Please design the closure behind a small worm in a powered finger. It takes the worm's thrust when the finger opens, 140 N at stall, and carries the bearing at the worm's tail. Everything is greased.

Measure along the worm's axis from the middle of its thread. The worm's hardened end face, 7.2 mm across, is at 2.35 mm. From there a 3.995 mm journal runs back to 6.5 mm. Its ball bearing, 4 x 7 x 2 mm, ends flush with it.

The housing's bore is 8.5 mm, tapped M9 x 0.5 for 3 mm from its open end at 7.3 mm. The worm wheel turns on an axis 11.3 mm to the side, square to the worm. Its rim radius is 8.4 mm in the middle plane and 8.55 mm from 0.9 mm beside it. It must not touch.

End play has to be set at assembly to about 0.07 mm, with an ordinary screwdriver. Volume: 500 a year.

Steel slides on this face under load, so I turn the cap from phosphor bronze, and the part is its own thrust bearing. The face is a ring from 4.2 to 6 mm across, 14.4 mm². At 140 N it bears 10 MPa.

The M9 x 0.5 thread sets the play: screwed home and turned back 50°, it gives 0.5 x 50 / 360 = 0.07 mm. The thread is about 2 mm long, and thread locker holds the setting.

In front of the thread the outside tapers from 8.3 mm to the 6 mm boss, which keeps it more than 0.1 mm from the wheel. Behind, a seat of 6.99 mm takes the bearing by a light press, with a relief in front of its inner ring.

The screwdriver slot is 1.4 mm wide and 0.7 mm deep. Bearing and journal end 0.1 mm below its floor, so a straight blade passes over them. The blade must span the 7 mm seat to reach the slot, and an ordinary 8 mm blade is 1.2 mm thick: it enters with 0.2 mm to spare, where a 1 mm slot would be 0.2 mm too narrow. It also clears the housing's 8.5 mm bore.

CAD program (build123d, mm):

```python
"""Worm cap. z = 0 is the middle of the worm's thread, and the tail points to -z."""

from build123d import *

JOURNAL_END = -6.5
CAP_D = 9
CAP_THREAD_L = 2
CAP_BOSS_D = 6
CAP_TOP = -2.42
CAP_SLOT = (1.4, 0.7)  # for a blade 8 wide and 1.2 thick, which spans the bearing's seat
BEARING_D = 7
BEARING_W = 2
TAIL_END = -7.3


def patch(plane, u, v, radius=0):
    """A rectangle from u[0] to u[1] and from v[0] to v[1]."""
    with BuildSketch(plane) as sketch:
        with Locations((sum(u) / 2, sum(v) / 2)):
            Rectangle(abs(u[1] - u[0]), abs(v[1] - v[0]))
        if radius:
            fillet(sketch.vertices(), radius)
    return sketch.sketch


def outline(plane, points):
    with BuildSketch(plane) as sketch:
        with BuildLine():
            Polyline(*points, close=True)
        make_face()
    return sketch.sketch


def at_z(z):
    return Plane.XY.offset(z)


def cap_outside():
    """From the thrust face to the tail; the cone clears the wheel."""
    return [(CAP_BOSS_D / 2, CAP_TOP), (CAP_BOSS_D / 2, -2.75), (4.15, -4.8), (4.15, TAIL_END + CAP_THREAD_L + 0.3), (CAP_D / 2, TAIL_END + CAP_THREAD_L - 0.1),
            (CAP_D / 2, TAIL_END + 0.3), (CAP_D / 2 - 0.3, TAIL_END)]


def cap_inside():
    r, seat = BEARING_D / 2 - 0.004, JOURNAL_END + BEARING_W  # an N7 seat
    return [(r + 0.2, TAIL_END), (r, TAIL_END + 0.3), (r, seat), (3, seat), (3, seat + 0.2), (2.1, seat + 0.2), (2.1, CAP_TOP)]


with BuildPart() as cap:
    revolve(outline(Plane.XZ, cap_outside() + cap_inside()), Axis.Z)
    extrude(patch(at_z(TAIL_END), (-CAP_D, CAP_D), (-CAP_SLOT[0] / 2, CAP_SLOT[0] / 2)), CAP_SLOT[1], mode=Mode.SUBTRACT)

result = cap.part
```
